A servo motor turns the first axis of a handling arm through one gear pair and a reducer behind it. This part is the driving gear. Distances are from the motor's flange face along its shaft.

- Shaft: 35 mm diameter, shoulder at 6 mm, end at 79 mm, M8 thread in the end.
- Key: 10 x 8 mm, from 19 to 75 mm, sunk 5 mm into the shaft.
- Mating gear: 94 teeth, module 2.5, 20°, between 54 and 76 mm, its centre 150 mm away.
- Torque 26 N m, 60 N m at peak, both ways, up to 3,000 rpm, in grease.
- Room: a pocket 100 mm across and 85 mm deep, then a 30 mm hole down to 97 mm.
- 200 a year.

The centre distance sets the teeth: 2 x 150 / 2.5 − 94 = 26. At peak the tooth force is 60 / 0.0325 = 1.85 kN, at a pitch-line speed of 10 m/s, and it reverses. I choose 16MnCr5, hobbed, case-hardened and ground on the flanks.

The teeth are 28 mm wide against the mate's 22, so they cover it by 4 mm at one end and 2 at the other. Behind them a 52 mm hub runs back to the shaft's shoulder. The whole gear is 74 mm long and stands 1 mm past the shaft's end, so a washer and an M8 screw clamp it against the shoulder. The bore is 35.02 mm, to slide on. The keyway is broached right through, and leaves 5.2 mm of hub above it.

The model, in build123d:

```python
"""Pinion 1. Its toothed end lies at z = 0, 80 mm from the motor's flange face, and z runs toward the motor."""

import math
from collections import namedtuple
from build123d import *

def corners(wide, high, at=(0, 0)):
    return tuple((at[0] + i * wide / 2, at[1] + j * high / 2) for i, j in ((1, 1), (-1, 1), (-1, -1), (1, -1)))


Bearing = namedtuple("Bearing", "bore d wide")
Gear = namedtuple("Gear", "module teeth wide")
Key = namedtuple("Key", "wide high long sunk")
Motor = namedtuple("Motor", "square across flange flange_t long brake cap pilot pcd screw shaft shaft_long key end_thread")
BACKLASH = 0.12
SEAT = 0.01
SHRINK = {12: 0.015, 30: 0.025, 52: 0.03}  # for other gears of the arm, which are shrunk on: their bores are so much under size; this pinion slides on
KEY_4 = Key(4, 4, 10, 2.5)
KEY_5 = Key(5, 5, 12, 3)
KEY_6 = Key(6, 6, 22, 3.5)
KEY_10 = Key(10, 8, 56, 5)
B6801, B7002, B6806, B6006, B6007, B6009, B6816 = (Bearing(*b) for b in ((12, 21, 5), (15, 32, 9), (30, 42, 7), (30, 55, 13), (35, 62, 14), (45, 75, 16), (80, 100, 10)))
WASHERS = {4: Bearing(4.3, 16, 1.5), 6: Bearing(6.4, 34, 3), 8: Bearing(8.4, 45, 4), 10: Bearing(10.5, 20, 2)}
WASHER_ROOM = 2
LARGE = Motor(200, 226, 206, 18, 334, 52, 36, 180, 215, 12, 35, 79, KEY_10, 8)
SMALL = Motor(100, 112, 100, 12, 280, 60, 42, 95, 115, 8, 19, 45, KEY_6, 6)
MOTOR_SHOULDER = 6
PINION_1 = Gear(2.5, 26, 28)
BARREL_BACK = 222
SIDE_BOX = (80, 157)
PLATE_T = 15
WHEEL, PINION, WHEEL_4_AT, WHEEL_5_AT = Gear(2, 88, 16), Gear(2, 44, 18), 96, 120
PINION_RECESS = 14
BACK_BEARING_AT = 149
CHEEK_FLOOR = 84
CROSS_GEAR = Gear(2, 50, 12)
CROSS_GEAR_AT = 94
CROSS_RECESS = 101.5
CARTRIDGE_FLANGE = (68, 5)


def spot(axis, at, level):
    """A point from its level along an axis and its two other coordinates."""
    u, v = at
    return Vector({"X": (level, u, v), "Y": (u, level, v), "Z": (u, v, level)}[axis[-1]])


def sense(up):
    return -1 if up[0] == "-" else 1


def facing(up, level=0, at=(0, 0), turn=0):
    """A place whose z points along "+X", "-Y" and so on."""
    across = (0, 1, 0) if up[-1] == "X" else (1, 0, 0)
    return Plane(spot(up, at, level), across, spot(up, (0, 0), sense(up))).location * Rot(0, 0, turn)


def outline(points, radius=0):
    """A flat face through points in space; one corner radius, or one for each point."""
    face = Face(Wire.make_polygon(points))
    for point, r in zip(points, radius if isinstance(radius, tuple) else [radius] * len(points)):
        if r:
            face = face.fillet_2d(r, [face.vertices().sort_by_distance(point)[0]])
    return face


def prism(axis, points, start, end, radius=0, draft=0):
    """An outline drawn along an axis, narrowing by the draft."""
    face, way = outline([spot(axis, p, start) for p in points], radius), spot(axis, (0, 0), end - start)
    if face.normal_at().dot(way) < 0:
        face = outline([spot(axis, p, start) for p in points[::-1]], radius[::-1] if isinstance(radius, tuple) else radius)
    if not draft:
        return Solid.extrude(face, way)
    flat = Plane(face.center(), z_dir=way)
    return flat.location * Solid.extrude_taper(flat.to_local_coords(face), (0, 0, way.length), draft)


def revolved(axis, points, at=(0, 0)):
    """A closed outline of (radius, level) turned about an axis."""
    return facing(axis, 0, at) * Solid.revolve(outline([(r, 0, z) for r, z in points]), 360, Axis.Z)


def steps(start, *rows, edge=0.5, bore=False):
    """(radius, level) along a stepped shaft or bore, from rows of (diameter, end), with a lead-in on every proud corner."""
    way, points = -1 if bore else 1, []
    for k, (d, end) in enumerate(rows):
        rises = [way * (d - rows[j][0]) / 2 if 0 <= j < len(rows) else 2 * edge for j in (k - 1, k + 1)]
        first, last = (edge if rise > 1.2 * edge else 0 for rise in rises)
        points += [(d / 2 - way * first, start), (d / 2, start + first), (d / 2, end - last), (d / 2 - way * last, end)]
        start = end
    return list(dict.fromkeys(points))


def bores(start, *rows, edge=0.5):
    return steps(start, *rows, edge=edge, bore=True)


Profile = namedtuple("Profile", "outside inside", defaults=[()])


def turned(profile):
    inside = profile.inside or [(0, profile.outside[0][1]), (0, profile.outside[-1][1])]
    return revolved("Z", [*profile.outside, *inside[::-1]])


def keyway_top(key, d):
    return d / 2 - key.sunk + key.high + 0.3


def keyway(key, d, start, end):
    top = keyway_top(key, d)
    return prism("Z", corners(top, key.wide, (top / 2, 0)), start, end)


def tip_d(gear):
    return gear.module * (gear.teeth + 2)


def tooth_angle(module, teeth, radius, backlash=BACKLASH):
    """Half the angle that a 20 degree involute tooth fills at a radius."""
    pitch_r, pressure = module * teeth / 2, math.radians(20)
    roll = math.acos(min(1, pitch_r * math.cos(pressure) / radius))
    return (math.pi * module / 2 - backlash) / (2 * pitch_r) + math.tan(pressure) - pressure - math.tan(roll) + roll


def spur_teeth(gear, start, backlash=BACKLASH, heights=(-1.25, 0, 1)):
    pitch_r, step = gear.module * gear.teeth / 2, 2 * math.pi / gear.teeth
    radii = [pitch_r + gear.module * k for k in heights]

    def flank(k, side):
        turns = [k * step + side * tooth_angle(gear.module, gear.teeth, r, backlash) for r in radii]
        return [Vector(r * math.cos(t), r * math.sin(t), start) for r, t in zip(radii, turns)]

    edges = []
    for k in range(gear.teeth):
        rise, fall = flank(k, -1), flank(k, 1)[::-1]
        edges += [Edge.make_three_point_arc(*rise), Edge.make_line(rise[-1], fall[0]), Edge.make_three_point_arc(*fall), Edge.make_line(fall[-1], flank(k + 1, -1)[0])]
    return Solid.extrude(Face(Wire(edges)), (0, 0, gear.wide))


def toothed(gear, profile):
    """Adds a turned blank whose first step is hobbed to the part being built."""
    root = gear.module * (gear.teeth / 2 - 1.25) - 0.5
    add(spur_teeth(gear, profile.outside[0][1]))
    add(turned(Profile(list(dict.fromkeys((min(r, root), z) for r, z in profile.outside)))))
    add(turned(Profile(profile.inside)), mode=Mode.SUBTRACT)


Spur = namedtuple("Spur", "gear profile key bore keyed")


def washer_room(size, floor):
    return [(WASHERS[size].d + WASHER_ROOM, floor)]


def spur(gear, hub, bore, key, recess=()):
    """A keyed spur gear with its teeth from z = 0; hub and recess: rows of (diameter, end)."""
    rows = [(tip_d(gear), gear.wide), *hub]
    return Spur(gear, Profile(steps(0, *rows, edge=0.3), bores(0, *recess, (bore, rows[-1][1]))), key, bore, (0, rows[-1][1]))


SMALL_BORE, LARGE_BORE, WHEEL_BORE = (d - under for d, under in SHRINK.items())
CROSS_GEAR_END = CROSS_GEAR_AT + CROSS_GEAR.wide
PINION_4_AT, PINION_5_AT = WHEEL_4_AT - 1, WHEEL_5_AT - 1
MOTOR_4_FACE, MOTOR_5_FACE, CARRIER_NOSE = SIDE_BOX[1] + PLATE_T, BARREL_BACK + PLATE_T, 147
PINION_5_LONG = MOTOR_5_FACE - MOTOR_SHOULDER - PINION_5_AT
SPURS = {"pinion 1": spur(PINION_1, [(52, LARGE.shaft_long - MOTOR_SHOULDER + 1)], LARGE.shaft + 0.02, KEY_10),
         "pinion 4": spur(PINION, [(42, MOTOR_4_FACE - MOTOR_SHOULDER - PINION_4_AT)], SMALL.shaft + 0.02, KEY_6, washer_room(6, PINION_RECESS)),
         "pinion 5": spur(PINION, [(42, CARRIER_NOSE - PINION_5_AT), (B6007.bore + SEAT, CARRIER_NOSE - PINION_5_AT + B6007.wide + 1), (33, PINION_5_LONG)],
                          SMALL.shaft + 0.02, KEY_6, washer_room(6, PINION_RECESS)),
         "wheel 4": spur(WHEEL, [], WHEEL_BORE, KEY_5),
         "wheel 5": spur(WHEEL, [(42, BACK_BEARING_AT - WHEEL_5_AT)], LARGE_BORE, KEY_5),
         "cross gear": spur(CROSS_GEAR, [(22, CROSS_GEAR_END - CHEEK_FLOOR - CARTRIDGE_FLANGE[1])], SMALL_BORE, KEY_4, washer_room(4, CROSS_GEAR_END - CROSS_RECESS))}
name = "pinion 1"

sizes = SPURS[name]
with BuildPart() as gear:
    toothed(sizes.gear, sizes.profile)
    add(keyway(sizes.key, sizes.bore, *sizes.keyed), mode=Mode.SUBTRACT)

result = gear.part
```
